To lock a folding drone arm straight, a sleeve made of two halves slides along the arm's 40 mm tube and screws by hand over a barrel that is itself split lengthwise and must be drawn together; design one half, of which 60,000 are needed a year. Measured back from the barrel's free end, the barrel tapers from 44 to 48 mm diameter over 6 mm, then stays at 48 mm with a two-start right-hand outer thread of 12 mm lead and 52 mm crest, whose ridges cross one side at 23, 29 and 35 mm, and it ends at a wall at 53 mm, from which on some arms ribs reach out; at 49.3 mm these have sunk to 52.6 mm diameter, and from there they run on along the barrel beside the split, sink further and run out at 41 mm, just behind the thread. The sleeve is turned with about 3 N m by wet or gloved hands, must not rattle along the tube when slid back, and works in grit and spray.

Splitting the sleeve lengthwise lets the thread leave the mould without an unscrewing core. With two starts, half a turn moves the thread on by exactly one ridge, so both halves come from one mould. That matters at 60,000 a year.

The half is 58 mm long in PA6-GF30. Its bore clears the thread's crest by 0.5 mm, since grit will get in, and narrows in a cone that matches the barrel's. When cone meets cone, the split barrel is squeezed together and the thread is tight. Locked, the sleeve stops 4 mm short of the wall and just clears the ribs.

Four ears take M3 bolts and lock nuts. They stand outside the body's 58 mm diameter, so the bolts miss the thread. Shallow flutes give grip, and the tail tapers down to the tube. A groove there holds a 40 x 1.5 mm O-ring, whose friction keeps the slid-back sleeve in place.

The part in build123d (millimetres):

```python
"""Sleeve half, in its locked place. x runs outward along the arm from its pivot: the barrel's free end is at x = 75, the wall at x = 22. The halves meet on y = 0."""

import math
from build123d import *

DRAFT = 0.6  # on walls and ribs of the mouldings
THREAD_ANGLE = 55
CUT = Mode.SUBTRACT
TUBE_D = 40
TROUGH_R = 24
CONE_X = 69
TIP_X = 75
TIP_R = 22
THREAD_LEAD, THREAD_R, THREAD_PLAY = 12, 26, 0.5  # two starts, so that the halves of a sleeve are alike
THREAD_AT = (40, 46, 52)
SLEEVE_X0 = 26
SLEEVE_X1 = 84
SLEEVE_R = 29
SLEEVE_EARS, SLEEVE_EAR_Z, SLEEVE_EAR_D, SLEEVE_LUG, SLEEVE_RING_X = (31, 68), 31.7, 7.6, 3.5, 80


def tan(angle):
    return math.tan(math.radians(angle))


def box(x0, x1, y0, y1):
    return [(x0, y0), (x1, y0), (x1, y1), (x0, y1)]


def inset(outline, by):
    """The outline with each side moved inward."""
    sides = list(zip(outline, outline[1:] + outline[:1]))
    hand = math.copysign(1, sum(a[0] * b[1] - a[1] * b[0] for a, b in sides))
    inward = [Vector(a[1] - b[1], b[0] - a[0]).normalized() * hand for a, b in sides]
    moved = [Vector(p) + (m + n) * (by / (1 + m.dot(n))) for p, m, n in zip(outline, inward[-1:] + inward, inward)]
    return [(p.X, p.Y) for p in moved]


def prism(outline, z0, z1, draft=DRAFT, on=Plane.XY):
    """An outline extruded from z0 to z1, narrowing by its draft on the way."""
    ends = ((outline, z0), (inset(outline, abs(z1 - z0) * tan(draft)), z1))
    foot, top = ([on.from_local_coords((x, y, z)) for x, y in points] for points, z in ends)
    walls = [(foot[k - 1], foot[k], top[k], top[k - 1]) for k in range(len(outline))]
    return Solid(Shell([Face(Wire.make_polygon(points)) for points in (foot, top, *walls)]))


def post(at, d, z0, z1, draft=DRAFT, on=Plane.XY):
    """A round boss or core pin from z0 to z1, narrowing by its draft on the way."""
    base = Plane(on.from_local_coords((*at, z0)), x_dir=on.x_dir, z_dir=on.z_dir * math.copysign(1, z1 - z0))
    high = abs(z1 - z0)
    return Solid.make_cone(d / 2, d / 2 - high * tan(draft), high, base) if draft else Solid.make_cylinder(d / 2, high, base)


def hole(at, d, z0, z1, on=Plane.XY):
    return post(at, d, z0, z1, 0, on)


def thread(lead, turns, root, crest, tip):
    """A right-handed ridge about z that starts on +x; its foot is sunk in the wall that carries it."""
    foot = root + math.copysign(0.5, root - crest)
    wide = tip + 2 * abs(crest - foot) * tan(THREAD_ANGLE / 2)
    section = [(foot, 0, -wide / 2), (crest, 0, -tip / 2), (crest, 0, tip / 2), (foot, 0, wide / 2)]
    return Solid.sweep(Face(Wire.make_polygon(section)), Edge.make_helix(lead, lead * turns, root), is_frenet=True)


def turned(profile, axis=Axis.Z):
    """A body of revolution from (radius, height) corners."""
    place = (lambda r, h: (r, 0, h)) if axis == Axis.Z else (lambda r, h: (h, 0, r))
    return Solid.revolve(Face(Wire.make_polygon([place(r, h) for r, h in profile])), 360, axis)


ALONG_Y = Plane.ZX  # sketch in z and x


def ridge(station, root, crest, half_turn):
    """One ridge of the locking thread, which crosses +y at the station."""
    swept = thread(THREAD_LEAD, half_turn / 180, root, crest, 1.7)
    return swept.rotate(Axis.Z, 90 - half_turn).rotate(Axis.Y, 90).translate((station - THREAD_LEAD * half_turn / 360, 0, 0))


bore, tail, ring = THREAD_R + THREAD_PLAY, TUBE_D / 2 + 0.3, SLEEVE_RING_X
cone, ears = (TROUGH_R - TIP_R) / (TIP_X - CONE_X), [(x, way * SLEEVE_EAR_Z) for x in SLEEVE_EARS for way in (1, -1)]
inside = [(tail + 0.5, SLEEVE_X1), (tail, SLEEVE_X1 - 0.6), (tail, ring + 1.2), (21.3, ring + 1), (21.3, ring - 1), (tail, ring - 1.2), (tail, TIP_X + 1.6),
          (TIP_R - cone, TIP_X + 1), (bore, TIP_X - (bore - TIP_R) / cone), (bore, SLEEVE_X0 + 0.8), (bore + 0.6, SLEEVE_X0)]
with BuildPart() as sleeve:
    add(turned([(0, SLEEVE_X0), (bore + 0.6, SLEEVE_X0), (SLEEVE_R, SLEEVE_X0 + 0.3), (SLEEVE_R, 65), (24.4, 80), (24.4, SLEEVE_X1 - 0.6), (tail + 0.5, SLEEVE_X1), (0, SLEEVE_X1)], Axis.X))
    split(bisect_by=Plane.XZ, keep=Keep.BOTTOM)
    add(prism(box(-SLEEVE_EAR_Z, SLEEVE_EAR_Z, SLEEVE_EARS[0] - 3.4, SLEEVE_EARS[1] + 3.4), 0, SLEEVE_LUG, on=ALONG_Y))
    add([post((z, x), SLEEVE_EAR_D, 0, SLEEVE_LUG, on=ALONG_Y) for x, z in ears])
    add(turned([(0, SLEEVE_X0), (0, SLEEVE_X1), *inside], Axis.X), mode=CUT)
    add([ridge(x + THREAD_LEAD / 4, bore, TROUGH_R + THREAD_PLAY, 75) for x in (THREAD_AT[0] - THREAD_LEAD / 2, *THREAD_AT)])
    flute = turned([(0, SLEEVE_X0 + 1), (1.6, SLEEVE_X0 + 4), (1.6, 68), (0, 68)], Axis.X).translate((0, SLEEVE_R + 1, 0))
    add([flute.rotate(Axis.X, a) for a in range(-35, 36, 7)], mode=CUT)
    add([hole((z, x), 3.3, 0, 8, ALONG_Y) for x, z in ears], mode=CUT)

result = sleeve.part
```
